A robot joint reports its true angle through a magnetic ring on a thin tube that turns with its output, at 36 rpm at most. Design the hub between ring and tube. Heights are from the brake cover's back.

1. Tube: 25 mm outside, 1 mm wall, ending at 17.5 mm.
2. Ring: 33 x 46 x 2 mm, glued to the hub, its reading face at 12.5 mm. The hub must slide for setting with a gauge, then be locked, and come off again for repairs.
3. Below: a bearing and the floor of a fast rotor's recess, both at 9 mm. The recess is 47 mm across.
4. Above: a circuit board with its underside at 15 mm and a 35 mm hole. It is fitted after the hub.
5. Run-out of the ring spoils the reading, so the hub must sit closely on the tube.
6. Quantity: 600 a year.

Only 1.5 mm lies between the fast rotor's floor and the underside of the ring. The hub's flange is therefore 1 mm thick, which leaves 0.5 mm of air; it carries nothing but the ring. I turn the piece from 6061, with bore and ring seat on one axis.

The bore is 25.01 mm. Set screws push a hub to one side, and so little play keeps that shift to a few microns.

Above the flange, a collar 32.96 mm across takes the ring and rises to the tube's end, passing the board's hole with 1 mm all round. The ring has 0.04 mm of play on it and could sit 0.02 mm off centre, four times the hub's own shift, so it must be trued to the bore with a dial gauge before the glue sets.

The collar's 4 mm wall takes two M3 set screws at a right angle. I choose screws with brass tips, and have them tightened lightly: a steel point can raise a burr on the thin tube, and with 0.01 mm of play that could jam the hub when it has to come off. Screws so lightly tightened can shake loose and let the ring slip, so each gets a trace of medium thread locker on its outer threads, where it can't creep into the bore. The screws sit at 14.5 mm, so that their threads clear the ring's face by 0.5 mm. The board then covers part of them, so the gap is set and the screws are tightened before it goes on.

The model, in build123d:

```python
"""Arm output hub."""

import math
from collections import namedtuple
from functools import cache
from build123d import *

class Sizes:
    """A set of named sizes."""

    def __init__(self, **sizes):
        self.__dict__.update(sizes)


FIT = 0.04  # comes off each pilot and glued seat inside a joint
CLOSE_FIT = 0.01  # the hub's bore is so much over the tube
EDGE = 0.3  # broken edge
PITCH = {3: 0.5, 4: 0.7, 5: 0.8, 6: 1, 8: 1.25}
DRILL_POINT = 140
RING_T, HEAD_H, HEAD_GAP = 2, 2, 0.5  # encoder rings and their read heads
LOWER_POST = 15
RINGS_AT = LOWER_POST - HEAD_H - HEAD_GAP
TUBE_END = 17.5
OUTPUT_SET_AT = 14.5
SET_SCREW_ANGLES = (90, 180)
SET_SCREW_L = 4  # with its brass tip, which spares the tube
ARM_HARNESS = Sizes(name="Arm", neck=11.5, cores=[(3.4, "red plastic", 0, 2.4), (3.4, "green plastic", 2.4, 0), (3.4, "black plastic", 0, -2.4), (2.7, "grey plastic", -1.9, 0)])  # 4 mm2
ARM_SET = Sizes(name="Arm", tube=25, tube_bore=23, shaft_bore=28, journal=35, ball_od=47, centre_od=32, wave_seat=37, seal_land=42,
                brake_seat=34, hub_seat=33, key=3, key_l=8, key_depth=1.8, brake_od=68, brake_bore=42, brake_pcd=61,
                cover_od=96, cover_t=2.5, output_ring=(33, 46), motor_ring=(50, 60), post_pcd=88, cap_post=50, board=100, board_flat=45,
                grommet=(22, 12), header_y=-36, harness=ARM_HARNESS, window=(18, 8), brake_plug_r=47, release_at=(25, -33))


def corners(profile):
    """A profile's (diameter, z) or (diameter, z, chamfer) corners as (radius, z) points."""
    points, out = [Vector(p[0] / 2, p[1]) for p in profile], []
    for k, (p, corner) in enumerate(zip(points, profile)):
        sides = (points[k - 1], points[(k + 1) % len(points)])
        out += [p + (q - p).normalized() * corner[2] for q in sides] if len(corner) > 2 else [p]
    return [(p.X, p.Y) for p in out]


def section(profile, plane=Plane.XZ):
    """The half section of a round piece."""
    with BuildSketch(plane) as half:
        with BuildLine():
            Polyline(*corners(profile), close=True)
        make_face()
    return half.sketch


def at_angles(angles, pcd, z, face=1):
    """Places on a face that looks along +z (face = 1) or -z."""
    return [Rot(0, 0, angle) * Pos(pcd / 2, 0, z) * Rot(0 if face > 0 else 180, 0, 0) for angle in angles]


def outward(spots):
    return [at * Rot(0, 90, 0) for at in spots]


Holes = namedtuple("Holes", "places d depth thread pitch thread_depth counterbore countersink reamed", defaults=(0, 0, 0, None, 0, False))


def tapped(places, m, depth, through=False, pitch=None):
    pitch = pitch or PITCH[m]
    return Holes(places, m - pitch, depth if through else depth + 3 * pitch, m, pitch, depth)


def cut_holes(*patterns):
    """Cuts each pattern of holes into the part that is being built."""
    for h in patterns:
        wall = [(h.thread, 1), (h.thread, -h.thread_depth), (h.d, -h.thread_depth)] if h.thread else [(h.d, 1)]
        if h.thread and h.thread_depth == h.depth:
            wall = wall[:2]
        if h.counterbore:
            wall = [(h.counterbore[0], 4), (h.counterbore[0], -h.counterbore[1]), (wall[0][0], -h.counterbore[1]), *wall[1:]]
        if h.countersink:
            wall = [(h.countersink + 2, 1), (h.d, (h.d - h.countersink) / 2)]
        tip = -h.depth - h.d / 2 / math.tan(math.radians(DRILL_POINT / 2))
        tool = Solid.revolve(section([(0, wall[0][1]), *wall, (h.d, -h.depth), (0, tip)]).face(), 360, Axis.Z)
        with Locations(*h.places):
            add(tool, mode=Mode.SUBTRACT)


def output_hub_profile(r):
    """The output ring's hub on the centre shaft; z = 0 on the brake cover's back."""
    bore, (ring_bore, ring_od), top = r.tube + CLOSE_FIT, r.output_ring, RINGS_AT - RING_T
    return [(bore, top - 1, EDGE), (ring_od, top - 1, EDGE), (ring_od, top), (ring_bore - FIT, top), (ring_bore - FIT, TUBE_END, EDGE), (bore, TUBE_END, EDGE)]


def output_hub_holes(r):
    return [tapped(outward(at_angles(SET_SCREW_ANGLES, r.output_ring[0], OUTPUT_SET_AT)), 3, SET_SCREW_L + 1, through=True)]


@cache
def make_output_hub(r):
    with BuildPart() as hub:
        revolve(section(output_hub_profile(r)), Axis.Z)
        cut_holes(*output_hub_holes(r))
    return hub.part


result = make_output_hub(ARM_SET)
```
